One bar has to swing all three blades of a 400 V changeover switch together, while insulating them from each other and from the earthed fork that drives it. We build 6,000 switches a year.

Positions are from the middle of the bar, the same on both sides. The middle blade's steel ears end at 7 mm. The fork's eyes lie from 37 to 43 mm, and the outer blades' ears from 78 to 92 mm. All have 20.2 mm bores. The hinges hold the blades sideways; the bar must hold the fork in the middle and stay central itself. It is pushed through the fork and middle blade first, and the outer blades go on last, from the ends.

Dry contacts can take 2,450 N from the fork, half at each eye, and each blade takes a third, 817 N. Allow at least 12 mm between live and earthed metal. The bar travels on a 45 mm radius through 62°, indoors.

Strength and insulation are wanted in the same piece, so the bar is pultruded glass fibre, whose fibres run along the bending. At 20 mm diameter it fits the bores with 0.2 mm of play. It leaves 30 mm between the fork and the middle blade's ears, and 35 mm to the outer ones.

Four grooves, 19 mm in diameter and 1.3 mm wide, take stock 1.2 mm circlips. The pair at 44 mm holds the fork from outside. The pair at 77 mm sits just inside the outer blades and keeps the bar central. Each has 0.4 mm of play. Nothing is needed outside the outer blades, as their hinges hold them.

The weakest section is the groove at 44 mm: 817 N × 41 mm on 673 mm³ gives 50 MPa, low for this material along its fibres.

The bar is 200 mm long, 8 mm past the outer ears, and its ends are rounded at 3 mm to find the bores. It is sawn from rod, then rounded and grooved in a lathe.

The part in OpenSCAD (millimetres):

```openscad
// Crossbar.

$fn = 96;

POLE_PITCH = 85;
BAR_T = 4;
LEAF_T = 2.5;
LINE_H = 0.5;
EAR_T = 2;
LEAF_Z = BAR_T / 2 + LINE_H + LEAF_T;
CROSSBAR_D = 20;
CROSSBAR_L = 200;
CROSSBAR_EDGE = 3;
GROOVE_D = 19;
GROOVE_W = 1.3;
FORK_SPAN = 86;
GROOVES = [FORK_SPAN / 2 + 1, POLE_PITCH - LEAF_Z - EAR_T - 1];

module bar_profile() {
    intersection() {
        offset(r = CROSSBAR_EDGE)
            offset(delta = -CROSSBAR_EDGE)
                square([CROSSBAR_D, CROSSBAR_L], center = true);
        translate([0, -CROSSBAR_L / 2])
            square([CROSSBAR_D, CROSSBAR_L]);
    }
}

module bar() {
    rotate_extrude()
        difference() {
            bar_profile();
            for (z = GROOVES, s = [-1, 1])
                translate([GROOVE_D / 2, s * z - GROOVE_W / 2])
                    square([CROSSBAR_D, GROOVE_W]);
        }
}

bar();
```
